Side wall of a small robot's head. Four walls and a roof are glued into a shell, and a teacher must be able to take that shell off its floor by hand, without tools or loose parts.

- Datum: the wall's bottom edge, at the middle of the head's 70 mm depth.
- Front and rear walls: 3 mm thick, with notches 6.6 high centred 15 and 38 up.
- Roof: underside 53 up, notches 8.1 long centred 24 ahead of and behind the middle.
- Floor: 3.0 to 3.2 thick, top at 0. One notch 8.2 long, centred 24 ahead; another from 22.1 to 26.9 behind.
- Legs turn below the floor; keep within 7.6 of the datum.
- Picked up by the shell, the robot hangs from both side walls: 2.2 N in all, acting near the datum.
- 800 a year, and no moulds.

With no loose parts allowed, the wall itself has to be the catch. I cut it from 3 mm MDF by laser, which makes the spring at no extra cost.

Two 2.2 mm slots free an arm 3.5 wide and 26 long from root to barb. The barb stands 0.8 forward and overlaps the floor by 0.7. With a modulus of 3,000 MPa the arm's stiffness is 3EI/L³ = 5.5 N/mm, so about 4 N releases it, at 16 MPa in the root. But a hand pushes on until the floor's notch stops the arm. A plain arm would go back 1.2 mm and reach 28 MPa, and standard MDF this thin is only sure to bear 23. So the arm has a heel, 0.3 thick, on its rear edge where it passes through the floor: it stops after 0.9 mm, at 21 MPa, and the barb still comes free, with 0.2 to spare.  The shop's own sheet should be tested.

The barb's upper face slopes 0.4 mm to take up the floor's thickness. Hanging, the floor tips on the shell's rear edge, so each barb takes 1.1 x 35 / 13 = 3 N. Half of that pushes the arm back, by 0.3 mm of the 0.7. A 25° nose clicks in and ends 6.4 below the edge, clear of the legs. The front tab is chamfered to enter its notch.

The part in CadQuery (millimetres):

```python
"""Head side. Its front is toward -x."""

from math import radians, tan
import cadquery as cq

SHEET = 3
TAB_LEAD = 0.5
HEAD_D = 70
WALL_H = 53
HEAD_TAB = 8
SIDE_TAB_Y = 24
CORNER_TAB, CORNER_TAB_INSET = 6.5, 15
CATCH_Y, CATCH_W, CATCH_L, CATCH_SLOT = 22.2, 3.5, 26, 2.2  # the arm's front edge, its width, its length down to the barb, the slots beside it
BARB, BARB_SLOPE, BARB_LAND, BARB_NOSE, BARB_LEAD = 0.8, 0.4, 0.4, 2.6, 25  # the slope takes up the sheet's tolerance; the lead-in is in degrees
HEEL = 0.3  # on the arm's rear edge within the floor, whose notch then stops the arm before it snaps
SIDES = (-1, 1)  # front and rear


def catch_hook():
    """Lower end of a catch's arm, from the wall's edge down through the base plate; its barb points to the front, its heel to the rear."""
    tip, crest = CATCH_Y - BARB, -SHEET - BARB_SLOPE
    end = crest - BARB_LAND - BARB_NOSE
    return (
        cq.Workplane("XY")
        .polyline([(CATCH_Y, 0), (CATCH_Y, -SHEET), (tip, crest), (tip, crest - BARB_LAND), (tip + BARB_NOSE * tan(radians(BARB_LEAD)), end),
                   (CATCH_Y + CATCH_W, end), (CATCH_Y + CATCH_W + HEEL, crest), (CATCH_Y + CATCH_W + HEEL, 0)])
        .close()
        .extrude(SHEET)
    )


side = (
    cq.Workplane("XY")
    .moveTo(0, WALL_H / 2)
    .rect(HEAD_D - 2 * SHEET, WALL_H)
    .extrude(SHEET)
    .pushPoints([(0, CORNER_TAB_INSET), (0, WALL_H - CORNER_TAB_INSET)])
    .rect(HEAD_D, CORNER_TAB)
    .extrude(SHEET)
    .pushPoints([(-SIDE_TAB_Y, -SHEET / 2), *[(s * SIDE_TAB_Y, WALL_H + SHEET / 2) for s in SIDES]])
    .rect(HEAD_TAB, SHEET)
    .extrude(SHEET)
    .faces("<Y")
    .edges("|Z")
    .chamfer(TAB_LEAD)
)

slots = (
    cq.Workplane("XY")
    .pushPoints([(CATCH_Y + CATCH_W / 2 + s * (CATCH_W + CATCH_SLOT) / 2, 0) for s in SIDES])
    .slot2D(2 * (CATCH_L - SHEET), CATCH_SLOT, 90)
    .extrude(SHEET)
)

result = side.cut(slots).union(catch_hook())
```
